This part closes the back of a housing in which a spring rod's slider is set for height, and ties the housing to a cloth strap against 100 N along the rod. Measured up from the strap's end and back from the rod's axis: the strap's face is at 12 mm and the housing's rim at 10.4; the rim is 21.4 wide from 13 to 129 and narrows to 16.4 at 149, where a 7 × 6 rod leaves; 2.2 mm screws enter bosses (faces at 8.4) at 24 and 116, 10.9 either side. The nylon slider is 9 square with racks reaching 2 back, two 4 mm springs press a catch at 78.5, 6.7 either side, and the catch's back, at 3.7 and from 76 to 93, may move 3; the strap's 1 mm cloth has 5.2 mm eyes at 70 and 108 for 2.9 × 6.5 mm screws with 8 mm flanges, its pocket is 38 wide inside, and 3,000 lids are needed yearly.

The slider rubs on this part, so I mould it in acetal, which runs well against nylon. One moulding can then carry every function on a 1.6 mm plate.

Two pairs of rails flank the slider with 0.2 mm of play and stand 0.2 mm behind its racks. Pegs of 2.8 mm centre the springs, and posts 3.7 mm high stop the catch after its 3 mm. At the nose a bar closes the rod's slot with 0.15 mm to spare.

Four cups reach down to the housing's bosses and sink the screw heads below the strap's face. For the strap, two bosses take the 2.9 mm screws. Each has a 5 mm collar, 0.8 mm high, that stands in the cloth's eye: it takes 50 N sideways, and the screw's flange nips the 1 mm cloth by 0.2 mm.

Wings 36 mm wide lie in the pocket's corners and keep the anchor from rolling.

The model, in FreeCAD:

```python
"""Housing lid. Closes the housing from behind, and carries the rails, the spring seats, the rest of the rod's bearing and the bosses for the strap's screws."""

import math

import FreeCAD as App
import Part
from FreeCAD import Vector

LINING_T, PADDING_T = 1, 5
FACE_T, CORE_T = 0.5, 0.5  # the strap's cloth: a knit face on a core of woven nylon, in which the screws hold
HARNESS_H = PADDING_T / 2 + LINING_T  # from the middle of the padding to either face
ROD_D, ROD_OFF = 6, 15.5  # ROD_D: its round foot and tip; ROD_OFF: from the middle of the padding
LEAF_W = 7
LEAF_T = ROD_D
DRAFT, FINE_DRAFT, PLAY = 1, 0.5, 0.2
WALL = 1.5
LEAD_IN = 0.7
LEAD_IN_ANGLE = 30
HOUSING_W = 21.4
HOUSING_R = 2
HOUSING_START = 13
NOSE_START = 129
NOSE_END = 149
NOSE_W = 16.4
LID_T = 1.6
STRAP_FACE = ROD_OFF - HARNESS_H
RIM = STRAP_FACE - LID_T
GUIDE_PLAY = 0.3
GUIDE_W = LEAF_W + GUIDE_PLAY
GUIDE_T = LEAF_T + GUIDE_PLAY
SLIDER_W = 9
TOOTH_H = 2
RIB_T = 1.1
RAIL_END = 146
KEEL_X = 1.8
BUTTON_START = 76
BUTTON_END = 93
LUG_AT = 78.5
SHELF_T = 1.4
STROKE = 3
SPRING_X = 6.7
PEG_D, PEG_H, POST_D, POST_AT = 2.8, 1.2, 2.4, 87
SCREW_X = 10.9
SCREW_AT = (24, 116)
CLEAR_D = 2.6
CUP_D = 6.8
CUP_H = 2
HEAD_D = 4.6
HEAD_H = 2
FLANGE_W, FLANGE_T, FLANGE_SPAN = 36, 1, (32, 108)  # the lid's wings lie in the pocket's corners against rolling
STRAP_SCREW_AT = (70, 108)
STRAP_BOSS_D = 6.4
COLLAR_D = 5
NIP = 0.2
COLLAR_H = FACE_T + CORE_T - NIP
SHELF_FRONT = TOOTH_H + 0.3
SHELF_BACK = SHELF_FRONT + SHELF_T
SPRING_L = RIM - SHELF_BACK
RIB_X = SLIDER_W / 2 + PLAY
PAD_SCREW_D = 2.9
PAD_PILOT_D = 2.4

FRONT, BACK = Vector(0, -1, 0), Vector(0, 1, 0)

SCREWS = [(x, z) for z in SCREW_AT for x in (-SCREW_X, SCREW_X)]
SPRINGS = [(x, LUG_AT) for x in (-SPRING_X, SPRING_X)]
STRAP_SCREWS = [(0, z) for z in STRAP_SCREW_AT]
STRAP_BOSS_END = SLIDER_W / 2 + 3 * PLAY


def anchor_outline():
    foot, nose = HOUSING_W / 2, NOSE_W / 2
    points = [(-foot, HOUSING_START), (foot, HOUSING_START), (foot, NOSE_START), (nose, NOSE_END), (-nose, NOSE_END), (-foot, NOSE_START)]
    return Part.Face(Part.makePolygon([Vector(x, STRAP_FACE, z) for x, z in points + points[:1]]))


def round_corners(slab):
    """Rounds the edges that run along Y."""
    edges = [e for e in slab.Edges if abs(e.tangentAt(e.FirstParameter).y) > 0.99]
    return slab.makeFillet(HOUSING_R, edges)


def drafted_block(x0, x1, z0, z1, height, draft):
    """A block that stands on the rim and narrows to the front."""
    d = height * math.tan(math.radians(draft))
    return Part.makeWedge(x0 + d, RIM - height, z0 + d, z0, x0, x1 - d, RIM, z1 - d, z1, x1)


def ribs(x0, x1, height, *spans):
    """A pair of ribs, left and right, for each span along the anchor."""
    pairs = []
    for z0, z1 in spans:
        pairs.append(drafted_block(-x1, -x0, z0, z1, height, FINE_DRAFT))
        pairs.append(drafted_block(x0, x1, z0, z1, height, FINE_DRAFT))
    return pairs


def pins(places, y, d, height, draft=0, direction=FRONT):
    """A round pin at each place, narrowing away from its base at y."""
    r = d / 2
    if not draft:
        return [Part.makeCylinder(r, height, Vector(x, y, z), direction) for x, z in places]
    end_r = r - height * math.tan(math.radians(draft))
    return [Part.makeCone(r, end_r, height, Vector(x, y, z), direction) for x, z in places]


def strap_pilots():
    top = STRAP_FACE + COLLAR_H
    pilots = pins(STRAP_SCREWS, top, PAD_PILOT_D, top - STRAP_BOSS_END)
    lead_ins = pins(STRAP_SCREWS, top, PAD_SCREW_D, LEAD_IN, LEAD_IN_ANGLE)
    return [pilot.fuse(lead_in) for pilot, lead_in in zip(pilots, lead_ins)]


plate = round_corners(anchor_outline().extrude(FRONT * LID_T))
flange = round_corners(Part.makeBox(
    FLANGE_W, FLANGE_T, FLANGE_SPAN[1] - FLANGE_SPAN[0],
    Vector(-FLANGE_W / 2, STRAP_FACE - FLANGE_T, FLANGE_SPAN[0])))
cups = pins(SCREWS, STRAP_FACE, CUP_D, LID_T + CUP_H, DRAFT)
rails = ribs(RIB_X, RIB_X + RIB_T, RIM - TOOTH_H - PLAY, (HOUSING_START + WALL + 1, BUTTON_START - PLAY), (BUTTON_END + PLAY, RAIL_END))
pegs = pins(SPRINGS, RIM, PEG_D, PEG_H, 10 * DRAFT)
posts = pins([(x, POST_AT) for x, _ in SPRINGS], RIM, POST_D, SPRING_L - STROKE, DRAFT)

bearing_z = NOSE_END - WALL / 2 - PLAY / 2
bearing = drafted_block(-GUIDE_W / 2, GUIDE_W / 2, bearing_z - WALL / 2, bearing_z + WALL / 2, RIM - GUIDE_T / 2, DRAFT)
keels = ribs(KEEL_X, KEEL_X + RIB_T, RIM - STRAP_BOSS_END, (BUTTON_END + PLAY, NOSE_END - WALL / 2))  # behind the slider, they brace the bearing
bosses = pins(STRAP_SCREWS, RIM, STRAP_BOSS_D, RIM - STRAP_BOSS_END, DRAFT)
collars = pins(STRAP_SCREWS, STRAP_FACE, COLLAR_D, COLLAR_H, 10 * DRAFT, BACK)

lid = plate.multiFuse([flange, bearing] + cups + rails + pegs + posts + keels + bosses + collars).removeSplitter()

heads = pins(SCREWS, STRAP_FACE, HEAD_D, HEAD_H)
clearances = pins(SCREWS, STRAP_FACE, CLEAR_D, LID_T + CUP_H)
for hole in strap_pilots() + heads + clearances:
    lid = lid.cut(hole)

result = lid.removeSplitter()
Part.show(result)
```
